- Wheel of the worm drive that aims a camera head; pan and tilt have one each.
- Worm: steel, one start, right hand, module 0.8, pitch diameter 12 mm, lead angle 3.8 degrees. Its axis is 26 mm from the wheel's.
- Reduction 50 to 1, backlash at most 0.15 degrees.
- Seat: a steel hub with a 2 mm long pilot of 26.96 mm, then a journal of 24.96 mm under a corrugated tolerance ring, 25 x 27 x 6 mm. Hub shoulder and encoder ring leave 8 mm along the axis.
- Torque: 2.6 N m in use. When someone wrenches the head, the wheel slips on the ring at 6 N m and must survive it.
- Greased, inside a sealed body.
- Yearly need: 200.

The centre distance leaves a pitch diameter of 40 mm, which at module 0.8 is the 50 teeth that the reduction needs. A worm slides more than it rolls, so against steel I choose phosphor bronze.

The slip sets the tooth's load: 6 N m at 20 mm is 300 N. Over 8 mm of width that is 300 / (8 x 0.8 x 0.41) = 114 MPa at the root, which the bronze bears for a rare wrench.

The wheel is a plain ring with a 27 mm bore, and 5.5 mm of metal remain under the teeth. The pilot centres it and the tolerance ring drives it, so the bore needs no key, only a 0.5 mm lead-in on the pilot's side. The teeth are straight across, twisted by the lead angle and not hollowed to the worm, so the wheel's place along its axis isn't critical. They are hobbed with the ring held on its bore, which keeps them true to the hub. Thinned by 0.04 mm, they give 0.11 degrees of backlash.

The part in CadQuery (millimetres):

```python
"""Worm wheel. It slips on its hub at 6 N m, when someone wrenches the head: 300 N on a tooth, or 115 MPa at its root. The mesh is packed with EP grease.

z runs along the wheel's axis from the hub's end; the hub's shoulder, on the pilot's side, is at z = 21.5, and the worm's axis at 25.5."""

import math
import cadquery as cq

MODULE, WHEEL_TEETH, WORM_PITCH_D, BACKLASH = 0.8, 50, 12, 0.04
WORM_LEAD = math.pi * MODULE
LEAD_ANGLE = math.degrees(math.atan(MODULE / WORM_PITCH_D))
WORM_Z = 25.5
WHEEL_W = 8
WHEEL_BORE = 27
FLANK = math.tan(math.radians(20))
WHEEL_D = MODULE * (WHEEL_TEETH + 2)
WHEEL_LOW = WORM_Z - WHEEL_W / 2

pitch = MODULE * WHEEL_TEETH / 2
base, root = pitch * math.cos(math.atan(FLANK)), pitch - 1.25 * MODULE
involute = lambda r: math.sqrt((r / base) ** 2 - 1) - math.acos(base / r)
half = lambda r: (WORM_LEAD / 2 - BACKLASH) / (2 * pitch) + involute(pitch) - involute(r)
twist = WHEEL_W * math.tan(math.radians(LEAD_ANGLE)) / pitch
point = lambda r, a: (r * math.cos(a - twist / 2), r * math.sin(a - twist / 2))

teeth = cq.Workplane("XY", origin=(0, 0, WHEEL_LOW)).moveTo(*point(root, -half(root)))
for k in range(WHEEL_TEETH):
    a, step = 2 * math.pi * k / WHEEL_TEETH, 2 * math.pi / WHEEL_TEETH
    rising, falling = ([point(r, a + way * half(r)) for r in (root, pitch, WHEEL_D / 2)] for way in (-1, 1))
    teeth = (
        teeth.threePointArc(rising[1], rising[2])
        .lineTo(*falling[2])
        .threePointArc(falling[1], falling[0])
        .lineTo(*point(root, a + step - half(root)))
    )

bore = cq.Workplane("XY", origin=(0, 0, WHEEL_LOW)).circle(WHEEL_BORE / 2).extrude(WHEEL_W)
wheel = (
    teeth.close()
    .twistExtrude(WHEEL_W, math.degrees(twist))
    .cut(bore)
    .faces("<Z")
    .edges(cq.selectors.NearestToPointSelector((0, 0, WHEEL_LOW)))
    .chamfer(0.5)
)

result = wheel
```
